- Upper cover over the motor at the rear of a drone's pod. It comes off backwards for service.
- Datum: the rear face of a 6 mm plywood firewall, and the propeller's axis.
- At the firewall the outside is 123 mm in half width and 52 mm above the axis. At 327 mm aft it ends as a half circle of 41 mm radius, before the spinner.
- A lower cover meets it 2 mm below the axis in front, and on the axis at the end.
- Two M4 × 12 screws come through the firewall from ahead, at ±96 mm, 14 mm above the axis.
- Inside stands a motor mount, 140 mm wide in front and 108 mm at 208 mm aft, its top 37 mm above the axis.
- A 6 mm plywood ring, centred 302 mm aft, is bonded in and steadies the end.
- Air load, rain, sun, warm air from the motor.
- Yearly need: 30.

This is a light fairing with double curvature and two fixing points. ASA stands the sun, and filament printing makes shell and bosses together, with no tool. A formed sheet would need the bosses bonded in.

The wall is 1.5 mm, since only air loads it. It clears the mount, whose top lies 37 mm above the axis; over the mount's rear end the cowl's crown is still at 45.

The screws come from inside the pod, so no head breaks the outer surface. Each enters a boss 10 mm wide and 13 mm long, which grows from the shell and starts at the firewall's rear face. A heat-set M4 insert in it takes repeated removal.

The front edge runs 3 mm forward over the firewall's rim, which locates the cowl before the screws go in. It has no hooks, so with the propeller, the lower cover and the two screws removed it slides straight aft.

CAD program (CadQuery, mm):

```python
"""Upper cowl. The pod's tail, white above (1) and dark below. For the motor, the lower half drops off and the upper slides aft with the tail ring.

y runs aft from the wing's leading edge, z up from the wing's chord plane: the firewall's rear face is at y = 338, the propeller's axis at x = 0, z = -20."""

import math
import cadquery as cq

BOND = 0.09  # half a bond line: each half stops this far short of its parting
FRAME = 6  # birch plywood
SHELL = 1.5  # wall of the printed fairings
INSERT = {3: (4, 4), 4: (5, 6), 5: (6, 8)}  # heat-set inserts: hole, length
POD = [(-1745, 0, -177, -177, -177, 0.5), (-1700, 43, -174, -99, -195, 0.5), (-1600, 96, -165, -22, -217, 0.5), (-1450, 131, -141, 46, -228, 0.5),
       (-1300, 143, -116, 77, -230, 0.5), (-1150, 148, -98, 74, -230, 0.55), (-1000, 148, -86, 47, -230, 0.7), (-860, 144, -78, 15, -230, 0.9),
       (-730, 138, -71, 6, -230, 1), (-400, 134, -51, 21, -230, 1), (-45, 134, -29, 30, -230, 1), (190, 133, -25, 34, -228, 0.9),
       (335, 123, -22, 32, -198, 0.6), (500, 84, -20, 27, -126, 0.3), (600, 54, -20, 23, -79, 0.05), (665, 41, -20, 21, -61, 0)]
NOSE_Y, FIREWALL_Y, POD_END = POD[0][0], POD[12][0], POD[15][0]
COWL_BOSS, COWL_BOSSES = (10, 13), [(96, -6), (-96, -6)]  # in the upper cowl, for two screws through the firewall: wide, long; x, z


def between(a, b, t):
    return a + (b - a) * t


def faired(xs, ys, x):
    """The value at x on a smooth curve through the points that never overshoots them."""
    rates = [(ys[k + 1] - ys[k]) / (xs[k + 1] - xs[k]) for k in range(len(xs) - 1)]
    slopes = [rates[0], *(2 * p * q / (p + q) if p * q > 0 else 0 for p, q in zip(rates, rates[1:])), rates[-1]]
    if not xs[0] < x < xs[-1]:
        k = 0 if x <= xs[0] else -1
        return ys[k] + slopes[k] * (x - xs[k])
    k = max(i for i in range(len(rates)) if xs[i] <= x)
    h = xs[k + 1] - xs[k]
    t = (x - xs[k]) / h
    return (1 + 2 * t) * (1 - t) ** 2 * ys[k] + t * (1 - t) ** 2 * h * slopes[k] + t * t * (3 - 2 * t) * ys[k + 1] + t * t * (t - 1) * h * slopes[k + 1]


def pod_row(y):
    """Half width, chine, top, bottom and sharpness at y; faired over the root of the distance, which rounds the nose."""
    steps = [math.sqrt(row[0] - NOSE_Y) for row in POD]
    return [faired(steps, [r[k] for r in POD], math.sqrt(max(y - NOSE_Y, 0))) for k in range(1, 6)]


def pod_point(y, t, inset=0.0):
    """t runs from the chine (0) to the top (1)."""
    row, ahead = pod_row(y), pod_row(y + 0.05)
    rate = [(b - a) / 0.05 for a, b in zip(row, ahead)]
    half, chine, top, _, k = row
    lean = 0.2 * k * half / ((0.552 + 0.07 * k) * abs(top - chine))
    width = half - inset * math.hypot(1, lean, rate[0] + lean * rate[1])
    crown = top - inset * math.hypot(1, rate[2])
    across = (1 - t) ** 3 + 3 * t * (1 - t) ** 2 * (1 - 0.2 * k) + 3 * t * t * (1 - t) * (0.552 - 0.17 * k)
    up = 3 * t * (1 - t) ** 2 * (0.552 + 0.07 * k) + 3 * t * t * (1 - t) + t ** 3
    return cq.Vector(width * across, y, between(chine + BOND, crown, up))


def pod_arch(y, inset=0.0):
    """Seventeen points from chine to chine, over the top."""
    quarter = [pod_point(y, k / 8, inset) for k in range(9)]
    return quarter + [cq.Vector(-p.x, p.y, p.z) for p in quarter[-2::-1]]


def pod_stations(y0, y1, count=8):
    return [between(y0, y1, k / count) for k in range(count + 1)]


def pod_half(stations, inset=0.0):
    """The pod above the chine; a room (inset) runs 1 past the chine."""
    sections = []
    for y in stations:
        arch = pod_arch(y, inset)
        if inset:
            past = cq.Vector(0, 0, -1)
            arch = [arch[0] + past, *arch[1:-1], arch[-1] + past]
        crown = cq.Edge.makeSpline(arch, parameters=list(range(len(arch))))
        sections.append(cq.Wire.assembleEdges([crown, cq.Edge.makeLine(arch[-1], arch[0])]))
    return cq.Workplane(obj=cq.Solid.makeLoft(sections))


(wide, long), front = COWL_BOSS, FIREWALL_Y + FRAME / 2

room = pod_half(pod_stations(FIREWALL_Y + BOND - 1, POD_END + 1), SHELL)
for x, z in COWL_BOSSES:
    boss = cq.Workplane(origin=(x, front, z - wide / 2)).box(wide, long, 60, centered=(True, False, False))
    room = room.cut(boss)

# For heat-set inserts flush with the bosses, with room for the screws' tips behind them
insert_holes = (
    cq.Workplane("XZ", origin=(0, front, 0))
    .pushPoints(COWL_BOSSES)
    .circle(INSERT[4][0] / 2)
    .extrude(-(INSERT[4][1] + 3))
)

result = pod_half(pod_stations(FIREWALL_Y + BOND, POD_END)).cut(room).cut(insert_holes)
```
